A quadcopter carries each motor on one of these. Distances run along the centre line from the craft's middle.
- Motor axis at 196 mm. The motor's 30 mm foot stands on top, with four M3 threads, 5 mm deep, on a 19 mm circle at 45 degrees to the centre line. A screw and its 6.8 mm washer at the centre must come out from below.
- The root lies between two plates 7 mm apart, which end at 68 mm. M3 clamp screws pass at 42 and 58 mm.
- An M3 screw at 21.6 mm stays in place while the part slides in. Another crosses at 33.4 mm, 11.8 mm to the left or right depending on the corner.
- The inner end stops at 7 mm; identical roots adjoin at 90 degrees.
- Three 2.3 mm wires run along the top under a tight sleeve.
- Thrust 25 N; less than 1 mm of bend; under 60 g; crashes happen.
- No carbon laminate. 2,000 a year, one spare for all corners.

Stiffness for little weight decides the section. A solid bar 28 x 7 mm would weigh about 110 g, so it is hollowed from below. The 1 mm skin stays on top, where wires and sleeve need a smooth face. Side rails taper from 6 to 1.8 mm as the moment falls, and diagonal ribs resist twist. That gives about 55 g and 0.6 mm of bend at 25 N.

Flight stress is only 28 MPa at the clamp. I choose 7075-T6 for crashes, because it bends for good at nearly twice the load of 6061.

The piece is routed from 8 mm plate, and pocket corners of 2.1 mm radius let a 4 mm cutter through. The motor pad is 3 mm thick, so M3 x 8 screws fill the motor's threads and their heads hide in the recess. At the root, an open fork slides onto the fixed screw, the end is mitred, and notches on both edges make one arm fit every corner.

The part in CadQuery (millimetres):

```python
"""Arm."""

import math
import cadquery as cq

ARM_T = 7
M3_HOLE = 3.2
MOTOR_R, ARM_W, PAD_D, PAD_BLEND = 196, 28, 30, 20
ARM_BOLTS = (42, 58)
ARM_ROOT, MITRE_GAP = 7, 0.1  # the mitred roots meet under the stack
MOTOR_PCD, SHAFT_ROOM = 19, 9  # four M3 on the 19 mm motor pattern
POCKET_SPAN, RAIL_W, SKIN_T = (62, 181), (6, 1.8), 1  # hollow from below between two tapering rails
RIBS, RIB_W, POCKET_R = 4, 1.5, 2.1  # diagonal ribs against twist
RECESS_D, PAD_T = 26, 3  # the motor's screws lie in a recess
SPINE_W, RIM_W, ROOT_WINDOWS = 6.5, 1.6, ((9, 30), (36.5, 56))  # windows in the root
STACK = 30.5  # the 30.5 mm square M3 pattern of flight stacks
POST_X = STACK / 2
POST_Y = 32
LEAD_IN = 0.3


def polar(radius, angle):
    return radius * math.cos(math.radians(angle)), radius * math.sin(math.radians(angle))


MOTOR_HOLES = [polar(MOTOR_PCD / 2, a) for a in (45, 135, 225, 315)]


def arm_pockets():
    """The bays between an arm's rails and its zigzag of ribs."""
    start, end = (cq.Vector(x, ARM_W / 2 - rail) for x, rail in zip(POCKET_SPAN, RAIL_W))
    along_rail = [start + (end - start) * (k / RIBS) for k in range(RIBS + 1)]
    zigzag = [cq.Vector(point.x, (-1) ** k * point.y) for k, point in enumerate(along_rail)]
    depth = ARM_T - SKIN_T
    pockets = (
        cq.Workplane("XY")
        .polyline([(start.x, -start.y), (end.x, -end.y), (end.x, end.y), (start.x, start.y)])
        .close()
        .extrude(depth)
    )
    for a, b in zip(zigzag, zigzag[1:]):
        run = b - a
        angle = math.degrees(math.atan2(run.y, run.x))
        rib = (
            cq.Workplane("XY")
            .transformed(offset=(a + b) * 0.5, rotate=(0, 0, angle))
            .rect(run.Length + RIB_W, RIB_W)
            .extrude(depth)
        )
        pockets = pockets.cut(rib)
    return pockets.edges("|Z").fillet(POCKET_R)


def root_windows():
    (a, b), (c, d) = ROOT_WINDOWS
    spine, rim, rail = SPINE_W / 2, ARM_W / 2 - RIM_W, ARM_W / 2 - RAIL_W[0]
    return (
        cq.Workplane("XY")
        .polyline([(a, spine), (b, spine), (b, rim), (a + rim - spine, rim)])
        .close()
        .polyline([(c, spine), (d, spine), (d, rail), (c, rim)])
        .close()
        .extrude(ARM_T)
        .edges("|Z")
        .fillet(POCKET_R)
        .mirror("XZ", union=True)
    )


half, pockets, windows = ARM_W / 2, arm_pockets(), root_windows()
notch_along, notch_across = (POST_Y + POST_X) / math.sqrt(2), (POST_Y - POST_X) / math.sqrt(2)

side = [(ARM_ROOT, MITRE_GAP - ARM_ROOT), (half + MITRE_GAP, -half), (MOTOR_R, -half)]
arm = (
    cq.Workplane("XY")
    .polyline(side + [(x, -y) for x, y in reversed(side)])
    .close()
    .extrude(ARM_T)
    .union(cq.Workplane("XY").moveTo(MOTOR_R, 0).circle(PAD_D / 2).extrude(ARM_T))
    .edges("|Z")
    .filter(lambda e: MOTOR_R - PAD_D / 2 < e.Center().x < MOTOR_R)
    .fillet(PAD_BLEND)
)
arm = (
    arm
    # a standoff's screw keys the root
    .pushPoints([(notch_along, half), (notch_along, -half)])
    .slot2D(2 * (half - notch_across) + M3_HOLE, M3_HOLE, 90)
    .cutBlind(ARM_T)
    # the fork slides onto the stack's screw
    .pushPoints([(0, 0)])
    .slot2D(STACK * math.sqrt(2) + M3_HOLE, M3_HOLE)
    .cutBlind(ARM_T)
    .edges("|Z")
    .edges("<X")
    .filter(lambda e: abs(e.Center().y) < M3_HOLE)
    .chamfer(2 * LEAD_IN)
)
arm = (
    arm.cut(windows)
    .cut(pockets)
    .pushPoints([(MOTOR_R, 0)])
    .circle(RECESS_D / 2)
    .cutBlind(ARM_T - PAD_T)
    .pushPoints([(r, 0) for r in ARM_BOLTS] + [(MOTOR_R + x, y) for x, y in MOTOR_HOLES])
    .circle(M3_HOLE / 2)
    .cutBlind(ARM_T)
    .pushPoints([(MOTOR_R, 0)])
    .circle(SHAFT_ROOM / 2)
    .cutBlind(ARM_T)
)

result = arm
```
